Each landing leg of a 9 kg drone ends in two parallel side plates, 30 mm apart inside, and this piece joins them to the flat underside of the hub. Taking the middle of its top face as datum, y outboard, the hub offers M3 threads 10 mm deep at x ±9, y ±25 mm, behind a 1.9 mm plate; the side plates have 3.4 mm holes at y ±19 mm, 7 mm down. A hard landing pushes up with 500 N at the foot, 160 mm outboard. Build 240 a year.

The foot's 500 N acts 160 mm out, so the piece has to pass 80 N m from the side plates to the hub. I make it a stiff block, 30 x 62 x 14 mm, milled from 6061 flat bar and anodised.

The 30 mm width fills the space between the side plates. Cross screws can then be drawn tight without bending them. With 14 mm of block and the 1.9 mm plate, a 25 mm screw enters the hub's thread by 9.1 mm.

The block bears on its outer edge, 31 mm from the middle. About that edge the moment is 500 N x 129 mm = 64.5 N m, and the inner screws stand 56 mm away. They share 1,150 N, or 575 N each.

Cross holes and upright holes pass each other with 2.6 mm of metal between them. The middle carries no screw, so a 22 x 28 mm opening goes right through and removes about a third of the block. It leaves 4 mm side walls.

The model, in build123d:

```python
"""Leg base."""

from build123d import *

CLEAR = {2: 2.4, 2.5: 2.9, 3: 3.4, 4: 4.5, 5: 5.5}
CLAMP_H = 15
BASE_L = 62
BASE_H = 14
BASE_HOLES, BASE_CROSS = (18, 50), 38
HANGING = (Align.CENTER, Align.CENTER, Align.MAX)


def corners(span):
    return [(sx * span[0] / 2, sy * span[1] / 2) for sx in (1, -1) for sy in (1, -1)]


def bore(d, depth):
    """A hole down from each current location."""
    Cylinder(d / 2, depth, align=HANGING, mode=Mode.SUBTRACT)


with BuildPart() as base:
    with BuildSketch():
        RectangleRounded(2 * CLAMP_H, BASE_L, 3)
        RectangleRounded(22, BASE_CROSS - 10, 4, mode=Mode.SUBTRACT)
    extrude(amount=-BASE_H)
    with Locations(*corners(BASE_HOLES)):
        bore(CLEAR[3], BASE_H)
    with Locations(Plane.YZ.offset(CLAMP_H)):
        with Locations((BASE_CROSS / 2, -BASE_H / 2), (-BASE_CROSS / 2, -BASE_H / 2)):
            bore(CLEAR[3], 2 * CLAMP_H)

result = base.part
```
